- This is the middle of an upright gas canister. It holds a packed charcoal bed between two domed caps.
- Each cap has a 139.8 mm bore and slips 25 mm over an end. The caps' rims must come to rest 208 mm apart, where they are welded on.
- A flat screen, 137.5 mm across, lies against the lower end face. The packing pulls it away with 300 N, so it needs metal there to be fixed to.
- The bore takes at least 1.8 litres of charcoal plus 36 mm of other packing. The packing must end at least 50 mm below the upper cap's rim.
- Inside pressure is 28 bar, and each cap pulls with 43 kN. Stress may reach half of yield.
- The canister has 165 mm of room across.
- 2,000 are needed a year.

A length of S235 pipe, 141 x 3.4 mm, needs only sawing and turning. Its hoop stress is 2.8 x 68.8 / 3.4 = 57 MPa, under half of 235. Bending beside the offset welds is to be tested.

Pipe diameter varies too much for a cap to fit directly, so each end is turned to 139.4 mm over 25 mm. That leaves 0.2 mm a side in the cap. The 0.8 mm shoulder stops the rim, so the two shoulders set the 208 mm spacing and the length becomes 258 mm. A 2 mm lead-in at 20 degrees starts the cap.

The turned wall is 2.6 mm. Gas reaches both of its faces through the gap, so it carries no hoop load there.

The 134.2 mm bore gives the screen's rim 1.65 mm of metal to be fixed to. With 36 mm of packing and 50 mm kept free below the rim, 147 mm remains, or 2.1 litres.

CAD program (CadQuery, mm):

```python
"""Shell."""

from math import radians, tan
import cadquery as cq

SHELL_D, SHELL_L = 141, 258  # pipe from 140.2 to 143 serves, and so 5 inch schedule 10 at its limits
SHELL_WALL = 3.4  # 57 MPa hoop stress at 28 bar
SHELL_BORE = SHELL_D - 2 * SHELL_WALL
LAP = 25
LAP_D = 139.4
LAP_LEAD, LEAD_ANGLE = 2, 20
LEAD_SLOPE = tan(radians(LEAD_ANGLE))
SHELL_END = [(LAP_D / 2 - LAP_LEAD * LEAD_SLOPE, 0), (LAP_D / 2, LAP_LEAD), (LAP_D / 2, LAP), (SHELL_D / 2, LAP)]

far_end = [(r, SHELL_L - z) for r, z in SHELL_END[::-1]]
result = (
    cq.Workplane("XZ")
    .polyline([(SHELL_BORE / 2, 0), *SHELL_END, *far_end, (SHELL_BORE / 2, SHELL_L)])
    .close()
    .revolve(360, (0, 0, 0), (0, 1, 0))
)
```
